- Gives a bought guide rail a true, threaded seat on the back of a lifting mast.
- Rail: 28 wide, 2,880 long, M8 screws every 80, the first 40 from its end. The screws reach 11 below the rail.
- Mast: 220 mm square tube with a 5 mm wall. The rail's centreline is 80 from the mast's axis, and the tube's face is flat out to 100.
- A second rail, parallel to this one, locates the mast; this one only follows.
- Each of two blocks pulls on the rail with 1.1 kN and pushes it sideways with 3.5 kN.
- 40 a year.

The mast's 5 mm wall is too thin for M8 threads and, after welding, too crooked for a rail. A separate strip solves both. At 12 thick it takes the screws' full 11 mm, nearly 1.4 diameters.

Its 30 width leaves 1 mm each side of the rail. The outer edge lies 95 from the mast's axis, so 5 mm of flat tube remains for the weld.

The strip is sawn from 30 x 15 flat bar in S355, which welds to the tube. The 3 mm of extra thickness is milled off after welding and stress relief, since a 2.9 m weldment will not stay straight. Then 36 holes are drilled along the centreline, on through the tube's wall, and tapped: the 1 mm of strip below the screws' ends is too short for a tap's lead. There is no shoulder and no dowel: the other rail locates the mast, and this one is aligned to it before its screws are tightened. Friction alone then holds each block's 3.5 kN sideways, so the screws must be of class 12.9, tightened to 40 N m. Each clamps with about 25 kN; the two nearest a block, less its pull of 1.1 kN, hold 48.9 x 0.12 = 5.9 kN. Screws of class 8.8, at 25 N m, would hold only 3.6 kN.

The part in CadQuery (millimetres):

```python
"""Narrow mast strip. The origin is its middle; x runs along the mast and z points away from it."""

import cadquery as cq

STRIP_T = 12
RAIL_PITCH = 80
Z_RAIL_LENGTH = 2880
NARROW_STRIP = (30, STRIP_T)


def rail_holes(length):
    return [RAIL_PITCH * (k + 0.5) for k in range(length // RAIL_PITCH)]


spots = [(s - Z_RAIL_LENGTH / 2, 0) for s in rail_holes(Z_RAIL_LENGTH)]

result = (
    cq.Workplane("XY")
    .box(Z_RAIL_LENGTH, *NARROW_STRIP)
    .faces(">Z")
    .workplane(origin=(0, 0, 0))
    .pushPoints(spots)
    .hole(8)
)
```
